Ribs keep the flat walls of a heated vacuum chamber from caving in. This one crosses a side wall, and joins ribs on roof and floor into a closed frame.

- Wall: 304 sheet, 2.66 mm, 615.3 mm high outside, with outside corner radii of 15.4 mm. Ribs stand every 100 mm.
- Load: 1 bar, which puts 375 N·m into each corner of the frame. Limit 82 MPa at 220 °C.
- A sheet-metal air duct lies 55 mm off the wall, held by M4 screws 235 mm above and below mid-height.
- A flat heater loop, 48 mm wide and 8 mm thick, slides through lengthwise. Its centre is 150 mm above and below mid-height, 20 mm off the wall.
- On one side wall a 12.7 mm tube passes 264 mm below mid-height, 20 mm off the wall.
- One part serves both side walls.
- 1500 a year.

The frame's corners decide the section. An angle with a 55 mm web and a 22 mm lip, 3.04 mm thick, acts with 100 mm of wall to give about 5600 mm³. At 375 N·m that is 67 MPa, under the 82 MPa limit. It is 304, like the wall, so it welds to it and expands with it. Laser cutting makes all the openings in the flat, before the single bend.

The web follows the wall half way round both corners and ends in a 45 degree mitre. Welded there to the roof and floor ribs, it passes the moment on.

The heater slots are 50 x 9 mm, which leaves 1 mm at the loop's ends and 0.5 mm above and below. They weaken the web, so stress is raised locally around them. The tube's 14 mm hole appears at both ends, and the rib therefore fits either side wall. The lip seats the duct and has two M4 threads.

CAD program (OpenSCAD, mm):

```openscad
// Side rib. It lies along y, with mid-height at y = 0. z points away from the wall: the lip's outer face is on z = 0, the wall's outside at z = -55.

$fn = 96;

GA12 = 2.66;
GA11 = 3.04;

AXIS_Z = 1193;  // of chamber, door and port
ROOM_H = 610;
WALL = GA12;
RIB_T = GA11;
COVE = 12.7;  // inside radius of the long corners, round which the ribs' moment passes
SHELL_H = ROOM_H + 2 * WALL;
SHELL_R = COVE + WALL;
RIB_H = 55;
RIB_LIP = 22;
RIB_SCREW = 235;
RIB_SCREW_IN = 15;  // from the heel
HEATER_IN = 130;
HEATER_OUT = 170;
HEATER_OFF = 20;
HEATER_SLOT = [50, 9];  // it hangs clear of the wall in slots of the ribs, and heats by radiation and the duct's air
LINE_D = 12.7;
VENT_OFF = 20;
INLET_Z = 929;

span = SHELL_H;
lip_past = RIB_H - RIB_T;
hole = LINE_D + 1.3;
hole_at = AXIS_Z - INLET_Z;
cut = RIB_H - 2 * RIB_T;
eps = 0.01;

function arc(centre, r, from, step, to) =
    [for (a = [from:step:to]) centre + r * [cos(a), sin(a)]];

// An angle along y with its heel on the y axis: one leg toward +x under z = 0, the other down.
module angle(w, length, depth, t) {
    centre = [2 * t, -2 * t];
    rotate([90, 0, 0])
        linear_extrude(length, center = true)
            polygon(concat(
                arc(centre, 2 * t, 90, 3, 180),
                [[0, -depth], [t, -depth]],
                arc(centre, t, 180, -3, 90),
                [[w, -t], [w, 0]]
            ));
}

module slot(size) {
    hull()
        for (end = [-1, 1])
            translate([end * (size[0] - size[1]) / 2, 0])
                circle(d = size[1]);
}

// Openings of the upright leg, x along the rib and y up.
module leg_cuts() {
    translate([0, -RIB_H - span / 2])
        offset(r = SHELL_R)
            square(span - 2 * SHELL_R, center = true);
    for (end = [-1, 1]) {
        translate([end * (span / 2 + cut), -RIB_H - COVE])
            circle(cut + COVE, $fn = 4);  // mitre
        translate([end * (HEATER_IN + HEATER_OUT) / 2, HEATER_OFF - RIB_H])
            slot(HEATER_SLOT);
        translate([end * hole_at, VENT_OFF - RIB_H])
            circle(d = hole);
    }
}

difference() {
    union() {
        angle(RIB_LIP, span + 2 * cut, RIB_H + COVE, RIB_T);
        translate([2 * RIB_T, -span / 2 - lip_past, -RIB_T])
            cube([RIB_LIP - 2 * RIB_T, span + 2 * lip_past, RIB_T]);
    }
    translate([-eps, 0, 0])
        rotate([90, 0, 90])
            linear_extrude(RIB_T + 2 * eps)
                leg_cuts();
    for (end = [-1, 1])
        translate([RIB_SCREW_IN, end * RIB_SCREW, 0])
            cylinder(d = 4, h = 8, center = true);
}
```
